A drive bogie rises and falls on a sprung column beneath its swivel. This part is the fixed inner member of that column. Depths are measured from its top end.

- The top seats in a round recess 3 deep in the swivel gear, held by eight M5 screws from above on a 70 mm circle.
- Two plain bushes, bore 80 and 40 long, slide on it. At mid-travel they lie at depths 27 to 67 and 157 to 197; travel is 15 each way.
- A coil spring of 56 outside diameter works inside.
- Two keys, 16 wide and 26 high with round ends, sit opposite each other at depth 109, each with an M6 screw. They carry the steering torque, up to 190 N m.
- Wheel traction of 1.25 kN acts at the floor, 377 below the top.
- No greasing; damp cold. 240 a year.

The bushes fix the outside at 80 and the spring wants a free bore, so the part is a thick tube, turned from C45. Blackening alone, without oil or grease, hardly holds off rust, which in damp cold would roughen the outside and wear out the bushes. So the outside is hard-chromed and then ground to 80 h8 and Ra 0.4, which leaves the chrome 0.025 thick. The rest is masked and stays blackened: no bush runs there, and chrome on both flanks of a key seat would take half of its play.

With a bore of 60 the spring has 2 mm all round. The wall is then 10, which leaves 2.5 mm of metal on each side of the M5 threads in the top end. Strength isn't the limit: 1.25 kN x 0.377 m on 34 cm³ is 14 MPa.

The length is 212. When the wheels drop by 15, the lower bush reaches exactly that depth, so it always bears on its whole length but for the end's chamfer.

Two key seats are milled 2 deep, with 0.1 of play. On the round tube their flanks are 1.2 deep, and take the steering torque as 2.1 kN on each key. The sleeve round the tube pushes the keys some 7 mm further out, so the M6 screws through the wall also keep them from tipping: 2.1 kN x 7 mm / 8 mm is 1.8 kN each, well within the 9 kN or so that a fully tightened M6 clamps with. Both ends are chamfered, the lower by 1 mm to lead it into the bushes.

The model, in CadQuery:

```python
"""Guide tube. z points up from the floor, on the tube's axis; the top end, from which depths are measured, is at z = 377."""

import cadquery as cq

PITCH = {3: 0.5, 4: 0.7, 5: 0.8, 6: 1, 8: 1.25, 10: 1.5, 12: 1.75}
LEAD_IN = 0.5
GUIDE_D, GUIDE_BORE, GUIDE_Z = 80, 60, (165, 377)  # the outside is h8 over its hard chrome, as ground
KEY_Z = 268
KEY = (16, 26)
KEY_Y = 38
KEY_SEAT = (KEY[0] + 0.1, KEY[1] + 0.1)


def blind(d, depth):
    """A blind tapped hole, drilled three pitches deeper than the thread."""
    core, floor = d - PITCH[d], -depth - 3 * PITCH[d]
    return (
        cq.Workplane("XZ")
        .polyline([(0, 0), (d / 2, 0), (d / 2, -depth), (core / 2, -depth), (core / 2, floor), (0, floor - 0.3 * core)])
        .close()
        .revolve(360, (0, 0), (0, 1))
    )


low, top = GUIDE_Z
guide = (
    cq.Workplane("XY", origin=(0, 0, low))
    .circle(GUIDE_D / 2)
    .circle(GUIDE_BORE / 2)
    .extrude(top - low)
    .faces("<Z").edges().chamfer(1)
    .faces(">Z").edges().chamfer(LEAD_IN)
)

key_seat = (
    cq.Workplane("XZ", origin=(0, GUIDE_D, KEY_Z))
    .slot2D(KEY_SEAT[1], KEY_SEAT[0], 90)
    .extrude(GUIDE_D - KEY_Y)
)
key_holes = cq.Workplane("XZ", origin=(0, 0, KEY_Z)).circle(6 / 2).extrude(GUIDE_D, both=True)
guide = guide.cut(key_seat).cut(key_seat.mirror("XZ")).cut(key_holes)

screw_hole = blind(5, 15).val()
guide_screws = (
    cq.Workplane("XY", origin=(0, 0, top))
    .polarArray((GUIDE_D + GUIDE_BORE) / 4, 0, 360, 8)
    .eachpoint(lambda loc: screw_hole.moved(loc), True)
)
guide = guide.cut(guide_screws)

result = guide
```
